- In a small quadcopter the battery lies over the radio. This part goes between them, stops the battery sliding and takes up its tolerance.
- Below: the radio's flat metal shield, 15.8 mm wide and 23.7 mm long. Its rear edge is the datum.
- Above: a soft pouch cell, 20 mm wide, 8.6 g, from 17.6 mm in front of the datum to 12.4 mm behind it. Its lower edges are rounded by 1 mm.
- Gap between shield and cell when clamped: 0.7 mm.
- The clamp over the cell lets go at about 8 N, so the push upward must stay well below that.
- The battery is changed by hand, often. The part must stay behind on the radio.
- 10,000 a year.

A 0.7 mm gap with a limited push calls for something much softer than rubber. I use non-slip polyurethane foam, 1 mm thick when free, so it is squeezed by 0.3 mm. At about 20 kPa a pad of 15.8 x 17 mm presses with 5 N, which leaves about 3 N of the clamp's hold in hand.

The width is the shield's own. The length runs from just inside the cell's rounded front edge to 0.5 mm past the shield's rear edge, so the pouch never lies on bare metal there.

It is die-cut from sheet with an adhesive back, which keeps it on the shield when the battery comes out. The corners have a 1 mm radius.

The model, in CadQuery:

```python
"""Battery pad. The origin is the middle of its underside, 8 mm in front of the shield's rear edge; y points to the rear."""

import cadquery as cq

SHIELD_W = 15.8
PAD_W = SHIELD_W
PAD_L = 17
PAD_T = 1
BED_CORNER_R = 1

result = (
    cq.Workplane("XY")
    .box(PAD_W, PAD_L, PAD_T, centered=(True, True, False))
    .edges("|Z")
    .fillet(BED_CORNER_R)
)
```
